Design the support for a work light under the deck of a concrete-finishing machine. With the lamp's centre as datum, the deck rail's flat underside lies 93 mm above, and the lamp's upright back plane meets it 27 mm in from the rail's outer edge; the rail is 50 mm wide. The lamp is 100 mm wide and 72 mm high, weighs 0.4 kg and has two ears for M5 screws, 45 mm above its centre and 30 mm to each side, which can be reached only from the front. Expect slurry, daily hosing and knocks of 200 N at the lamp's centre. There are four on each machine, 600 a year.

A flat plate hanging from the rail is enough, since the lamp's back is upright and lies under the rail. It is laser cut from 5 mm S235, welded along its top edge and powder coated with the frame.

The plate is 90 mm wide, so it stays within the lamp's 100 mm width. A 200 N knock acts 93 mm below the weld: 18.6 N m on a section modulus of 375 mm³ gives 50 MPa.

No spanner reaches the back, so both holes are tapped M5 through the plate; 5 mm gives a full diameter of thread. They are drilled in a jig after the laser. The plate runs on to 72 mm below the lamp's centre, and its free lower corners are rounded to 6 mm.

The model, in CadQuery:

```python
"""Lamp bracket. x = y = 0 is the lamp's centre, y points up, and the lamp's back lies on z = 5.

RAIL_Z, LAMP_Z and LAMP_BRACKET_FOOT are heights above the concrete.
"""

import cadquery as cq

RAIL_Z = 400  # underside of the deck rails
LAMP_Z = 307
LAMP_SCREWS = [(-30, 45), (30, 45)]  # in ears above the lamp, reached from the front
LAMP_BRACKET_W, LAMP_BRACKET_FOOT, LAMP_BRACKET_T = 90, 235, 5

result = (
    cq.Workplane("XY", origin=(0, LAMP_BRACKET_FOOT - LAMP_Z, 0))
    .box(LAMP_BRACKET_W, RAIL_Z - LAMP_BRACKET_FOOT, LAMP_BRACKET_T, centered=(True, False, False))
    .edges("|Z and <Y")
    .fillet(6)
    .faces(">Z")
    .workplane(origin=(0, 0, LAMP_BRACKET_T))
    .pushPoints(LAMP_SCREWS)
    .hole(5)  # tapped M5; a thread is plain at its major diameter
)
```
